This piece surrounds the lower end of a swinging tower's upright tube, 140 mm in outside diameter and 14 mm in wall, lies flush with its end, and links it to three loads. Angles are seen from above, anticlockwise from the arm's direction; radii are from the tube's axis. At 0° two lugs, 12 mm thick and 62 mm long, stand on top, centred at 190 mm, with inner faces 46 mm either side of the centre line; a lift cylinder presses them down with up to 10.6 kN. At 135° a 32 mm brake plunger slides through at 123 mm, and two 20 mm guides at 160 mm, 16 mm either side of the line. The brake's own plate rests on top there, from 78 mm outward. The plunger brings 1.1 kN of sideways drag, and the two guides together bring as much. At 98° a hanger 70 mm wide and 12 mm thick hangs below, its inner face at 200 mm, and takes about 3.4 kN at an end stop. A fixed disc lies 14 mm underneath. We need 120 a year for dry, dusty halls.

Three loads at three angles suit one flat plate with three arms, plasma cut from S235 and welded to the tube. The cylinder decides the thickness. Its 10.6 kN acts 120 mm out from the tube, so 1.27 kN·m bends an arm 140 mm wide. At 25 mm that gives 87 MPa; 20 mm would give 136 MPa beside a weld.

That weld must reach through the plate, since the arm would pry a lone fillet open at its root. A hole with square rims would miss this, as no weld runs 25 mm deep into a 0.2 mm gap. So the rims are bevelled at 45°, 5 mm deep on top and 17 mm underneath, and the 3 mm between them is gouged out before the second side is welded. On top the bevel opens to 75 mm, and a 7 mm fillet covers it and ends at 77 mm, just clear of the brake's plate.

The arm ends at 226 mm, 5 mm beyond the lugs, and leaves 12 mm beside them for their welds. The stop's arm is 90 mm wide and 222 mm long, which leaves 10 mm of land around the hanger. Between the arms, a 96 mm radius leaves about 26 mm of plate around the tube, and 9 mm beside the bevel underneath.

The plunger's hole is 32.5 mm and the guides' holes are 20.5 mm, so the plate itself takes the brake's drag while they slide. They are drilled after welding, because the heat would move them.

The model, in FreeCAD:

```python
"""Turret foot."""

import math
import FreeCAD as App
import Part
from FreeCAD import Vector

WELD_PLAY = 0.4  # a plate's hole over the tube that is welded into it


def sin(degrees):
    return math.sin(math.radians(degrees))


def cos(degrees):
    return math.cos(math.radians(degrees))


def grid(xs, ys):
    return [(x, y) for x in xs for y in ys]


def both(size):
    return -size, size


DOG_ANGLE = 98
DOG_END = 200
HANGER_W = 70
HANGER_LAND = 10
TURRET_D = 140
TURRET_FOOT_T, TURRET_FOOT_R, TURRET_FOOT_L = 25, 96, 226  # it is welded through to the tube's 14 mm wall, with a 7 fillet on top; 87 MPa at the cylinder's full thrust
CALIPER_ANGLE, CALIPER_R, CALIPER_W, CALIPER_END = 135, 123, 72, 176
JAW_SCREWS = grid((160,), both(16))
GUIDE_D = 20
GUIDE_PLAY = 0.5
PLATE_T = 12  # the hanger
PLUNGER_GUIDE = 32.5
BEVEL_TOP, BEVEL_UNDER = 5, 17  # of the tube's hole, at 45 degrees; the 3 between them is gouged out before the second side is welded


def holes(d, places):
    """Through holes along z."""
    return [Part.makeCylinder(d / 2, TURRET_FOOT_T + 2, Vector(x, y, -1)) for x, y in places]


def on_caliper(places):
    return [(x * cos(CALIPER_ANGLE) - y * sin(CALIPER_ANGLE), x * sin(CALIPER_ANGLE) + y * cos(CALIPER_ANGLE)) for x, y in places]


def arm(length, width, angle):
    """A bar from the turret's axis outwards."""
    bar = Part.makeBox(length, width, TURRET_FOOT_T, Vector(0, -width / 2, 0))
    return bar.rotated(Vector(0, 0, 0), Vector(0, 0, 1), angle)


foot = Part.makeCylinder(TURRET_FOOT_R, TURRET_FOOT_T).multiFuse([
    arm(TURRET_FOOT_L, TURRET_D, 0),
    arm(CALIPER_END, CALIPER_W, CALIPER_ANGLE),
    arm(DOG_END + PLATE_T + HANGER_LAND, HANGER_W + 2 * HANGER_LAND, DOG_ANGLE),
]).removeSplitter()
upright = [e for e in foot.Edges if e.BoundBox.ZLength > TURRET_FOOT_T - 0.01]
foot = foot.makeFillet(6, upright)

rim = (TURRET_D + WELD_PLAY) / 2
foot = foot.cut(Part.makeCylinder(rim, TURRET_FOOT_T + 2, Vector(0, 0, -1)))
foot = foot.cut(Part.makeCone(rim + BEVEL_UNDER, rim, BEVEL_UNDER))
foot = foot.cut(Part.makeCone(rim, rim + BEVEL_TOP, BEVEL_TOP, Vector(0, 0, TURRET_FOOT_T - BEVEL_TOP)))
for hole in holes(PLUNGER_GUIDE, on_caliper([(CALIPER_R, 0)])) + holes(GUIDE_D + GUIDE_PLAY, on_caliper(JAW_SCREWS)):
    foot = foot.cut(hole)

result = foot
Part.show(result)
```
